We need the bottom of an open 98-litre cooking pot. Measure from the pot's axis and from the weld seam where the bottom meets the wall. The wall is 510 mm inside and 1.6 mm thick, butt welded. A drain neck with a 49.8 mm spigot goes through the centre. Round it, a flat stiffening ring of 120 mm outside diameter is welded to the underside.

A loose strainer disc, 485 mm across, lies on four lugs welded inside the bottom, its underside 38 mm below the seam. The gap round its edge there must stay under 1.5 mm. Hooks under two of the lugs hold the disc, so it must come out up and to the rear: 7.1 mm back in the first 8.4 mm of rise. Steam needs space below it, and water has to run to the middle. A 17.2 mm steam pipe runs down beside the pot, its axis 270 mm from the pot's, then bends in under the bottom and enters the neck 118 mm below the seam. The load is half a metre of hot water. Cooks scrub it daily, so no corners. 200 a year, and no press dies.

Spinning suits a round dish at 200 a year: it needs one mandrel. The sheet is 1.6 mm 304 stainless, the same as the wall, so the butt weld joins equal edges.

From the seam down, a 10 mm straight flange gives the weld a true cylinder to line up with. Then comes a knuckle of 40 mm inside radius, 25 times the thickness, easy to spin and to scrub. A 500 mm crown radius leads to a flat centre.

The knuckle also sets the strainer's gap. At 38 mm below the seam the dish is 243.6 mm in radius, against the disc's 242.5, so 1.1 mm is left. Above that it widens, and the disc comes free: 8.4 mm up, the dish is 249.9 mm in radius, and the disc's rear edge, 7.1 mm back, is at 249.6, so 0.3 mm is left.

The centre is flat to 124 mm diameter, to seat the 120 mm ring. A 50 mm hole takes the spigot. The inside floor lies 76 mm below the seam: 38 mm of steam space under the disc. The steam pipe clears the flange by 4.8 mm, and the rest of the bottom by more. The crown runs water inwards, but the flat keeps a film that has to be wiped.

The model, in OpenSCAD:

```openscad
// Dished bottom. Z runs up the pot's axis; the origin is 190 mm above the seam.

$fn = 360;

POT_R = 255;
SEAM_H = -190;
WALL = 1.6;  // 16 SWG
DISH_FLANGE = 10;
KNUCKLE_R = 40;
CROWN_R = 500;
DISH_FLAT_R = 62;
OUTLET_D = 50;
KNUCKLE = [POT_R - KNUCKLE_R, SEAM_H - DISH_FLANGE];
CROWN_ANGLE = asin((KNUCKLE[0] - DISH_FLAT_R) / (CROWN_R - KNUCKLE_R));
CROWN = [DISH_FLAT_R, KNUCKLE[1] + (CROWN_R - KNUCKLE_R) * cos(CROWN_ANGLE)];
FLOOR_H = CROWN[1] - CROWN_R;
ARC_STEPS = 24;

// Point on a circle, at an angle in degrees.
function arc_point(center, radius, angle) =
    center + radius * [cos(angle), sin(angle)];

// Points along an arc, without its end point.
function arc(center, radius, start, end) =
    [for (i = [0 : ARC_STEPS - 1])
        arc_point(center, radius, start + (end - start) * i / ARC_STEPS)];

// One face of the sheet, from the outlet up to the seam.
function face(offset) = concat(
    [[OUTLET_D / 2, FLOOR_H - offset]],
    arc(CROWN, CROWN_R + offset, -90, CROWN_ANGLE - 90),
    arc(KNUCKLE, KNUCKLE_R + offset, CROWN_ANGLE - 90, 0),
    [[POT_R + offset, KNUCKLE[1]], [POT_R + offset, SEAM_H]]
);

function reverse(points) = [for (i = [len(points) - 1 : -1 : 0]) points[i]];

rotate_extrude()
    polygon(concat(
        // inside, from the outlet up to the seam
        face(0),
        // outside, back down to the outlet
        reverse(face(WALL))
    ));
```
